An operator stops, resets and adjusts a motion platform from a small box on a lead. Design its upper body; 24 a year.

It holds these bought parts:
- emergency stop: 16 mm neck, 32 mm head, 32 mm deep behind the panel's face. It gets struck hard;
- display: glass 69 x 24 mm, visible area 65 x 15 mm, circuit board 8 mm behind the glass with holes at 75 x 31 mm;
- toggle with an M6 neck, 8 mm long, and a 5 mm lamp;
- rotary knob with an M7 neck, 7 mm long, and a shaft that ends 20 mm from the body behind the wall; it must not be knocked when the box is laid down;
- 25-pole D-sub socket fitted from outside: body 41 x 10.7 mm, screws 47 mm apart.

A 5 mm lid closes the underside, with 2.9 mm tapping screws at the corners of 102 x 76 mm. Without its controls the box should fit within 140 x 110 x 55 mm, for one hand. Indoor use; it may be dropped.

For 24 a year a mould never pays, so the shell is printed in PA12 powder. It needs no supports, and the nylon is tough enough for a fall.

With the lid and the knob's guards the box is 120 x 109 x 45 mm. Walls are 2.5 mm. The roof is 4.5 mm under the stop button, where it gets struck. Around display, toggle and lamp the panel is sunk 1.5 mm, which leaves 3 mm for the toggle's short neck.

The front wall is scooped in 5 mm, 64 mm wide at the face, and the knob's shaft comes out there, 24 mm above the table when the box lies on its lid. The scoop alone shelters too little of it: 20 - 2.5 - 5 = 12.5 mm stand out past the front face, so a box that is put down or dropped on its front would land on the knob. A guard on each side of the scoop therefore takes the blow. It is 8 mm wide, as high as the shell and 15 mm out from the front face, 2.5 mm past the shaft's end. That makes the box 94 + 15 = 109 mm deep, within the 110 allowed. The 70 mm between the guards leave room for the fingers.

Four posts, 8 mm long, hang from the roof and carry the display's board at the right depth behind its window. Four corner bosses of 8 mm have 2.3 mm holes, 12 mm deep, for the lid's screws. The rear wall has a 41.6 x 11.3 mm opening for the D-sub, with a screw hole on each side.

CAD program (build123d, mm):

```python
"""Pendant shell."""

from build123d import *

CLEAR = {3: 3.4, 4: 4.5, 5: 5.5, 6: 6.6, 8: 9, 10: 11, 12: 13.5}
SIDES = (1, -1)
PENDANT, PENDANT_HEIGHT, PENDANT_CORNER, PENDANT_EDGE = (120, 94), 45, 16, 2
PENDANT_WALL, PENDANT_ROOF, PENDANT_LID, PANEL_SINK = 2.5, 4.5, 5, 1.5
SCOOP, SCOOP_DEPTH, SCOOP_BLEND = (64, 34), 5, 14  # round the knob: its width at the face and at the floor
GUARD, GUARD_X = (8, 15), 39  # on each side of the scoop: width and reach past the front face, 2.5 beyond the knob's shaft
PANEL = [(-42, -26), (6, -26), (14, 4), (48, 4), (48, 37), (-42, 37)]
PENDANT_BOSSES, PENDANT_BOSS = (102, 76), 8
DISPLAY_AT, DISPLAY_WINDOW, DISPLAY_HOLES, DISPLAY_DEPTH = (4, 20), (65, 15), (75, 31), 8  # 16 x 2 module
STOP_AT, TOGGLE_AT, LAMP_AT, KNOB_Z = (33, -18), (-18, -17), (-31, -5), 24
DSUB_X = -12
DSUB_Z = 20
DSUB_POSTS = 47
DSUB_BACK = (41, 10.7, 9)
ROOF_UNDER = PENDANT_HEIGHT - PENDANT_ROOF
UP = (Align.CENTER, Align.CENTER, Align.MIN)
CUT = Mode.SUBTRACT


def both(points):
    """Points right of the y axis, followed by their mirror images."""
    return [*points, *[(-x, y) for x, y in reversed(points) if x]]


def holes(points, d):
    with Locations(*points):
        Circle(d / 2, mode=CUT)


def corners(size, x=0, y=0):
    return [(x + i * size[0] / 2, y + j * size[1] / 2) for i in SIDES for j in SIDES]


def top(z):
    return Pos(0, 0, z)


def pendant_outline(inset=0.0, corner=PENDANT_CORNER):
    """A rounded rectangle whose front is scooped in round the knob."""
    (x, y), (mouth, floor) = [v / 2 - inset for v in PENDANT], [v / 2 for v in SCOOP]
    with BuildSketch() as outline:
        Polygon(*both([(floor, SCOOP_DEPTH - y), (mouth, -y), (x, -y), (x, y)]), align=None)
        blends = [v for v in outline.vertices() if abs(v.X) < x - 1]
        fillet([v for v in outline.vertices() if abs(v.X) > x - 1], corner - inset)
        fillet([v for v in outline.vertices() if any((v.center() - b.center()).length < 1e-3 for b in blends)], SCOOP_BLEND)
    return outline.sketch


KNOB_WALL = SCOOP_DEPTH - PENDANT[1] / 2

with BuildPart() as guard:  # its inner end runs through the front wall and is trimmed as the shell is hollowed
    Box(GUARD[0], GUARD[1] + 2 * PENDANT_WALL, PENDANT_HEIGHT - PENDANT_LID, align=(Align.CENTER, Align.MIN, Align.MIN))
    chamfer(guard.edges(), PENDANT_EDGE)

with BuildPart() as part:
    extrude(top(PENDANT_LID) * pendant_outline(), PENDANT_HEIGHT - PENDANT_LID, dir=(0, 0, 1))
    chamfer(part.edges().group_by(Axis.Z)[-1], PENDANT_EDGE)
    for side in SIDES:
        add(Pos(side * GUARD_X, -PENDANT[1] / 2 - GUARD[1], PENDANT_LID) * guard.part)
    with BuildSketch():
        add(pendant_outline(PENDANT_WALL))
        holes(corners(PENDANT_BOSSES), PENDANT_BOSS)
    extrude(amount=ROOF_UNDER, mode=CUT)
    with BuildSketch(Plane.XY.offset(PENDANT_HEIGHT)) as panel:
        Polygon(*PANEL, align=None)
        fillet(panel.vertices(), 4)
    extrude(amount=-PANEL_SINK, mode=CUT)
    with Locations(top(ROOF_UNDER - DISPLAY_DEPTH)), Locations(*corners(DISPLAY_HOLES, *DISPLAY_AT)):
        Cylinder(3, DISPLAY_DEPTH, align=UP)
        Cylinder(0.85, DISPLAY_DEPTH - 1, align=UP, mode=CUT)
    with Locations(top(PENDANT_LID)), Locations(*corners(PENDANT_BOSSES)):
        Cylinder(1.15, 12, align=UP, mode=CUT)
    with BuildSketch(Plane.XY.offset(ROOF_UNDER)):
        with Locations(DISPLAY_AT):
            RectangleRounded(*DISPLAY_WINDOW, 1)
        for place, d in ((STOP_AT, 16.3), (TOGGLE_AT, 6.3), (LAMP_AT, 5.1)):
            with Locations(place):
                Circle(d / 2)
    extrude(amount=PENDANT_ROOF, mode=CUT)
    with BuildSketch(Plane.XZ.offset(-KNOB_WALL)), Locations((0, KNOB_Z)):
        Circle(3.65)
    extrude(amount=-PENDANT_WALL, mode=CUT)
    with BuildSketch(Plane.XZ.offset(-PENDANT[1] / 2)), Locations((DSUB_X, DSUB_Z)):
        RectangleRounded(DSUB_BACK[0] + 0.6, DSUB_BACK[1] + 0.6, 2)
        with GridLocations(DSUB_POSTS, 0, 2, 1):
            Circle(CLEAR[3] / 2)
    extrude(amount=PENDANT_WALL, mode=CUT)

result = part.part
```
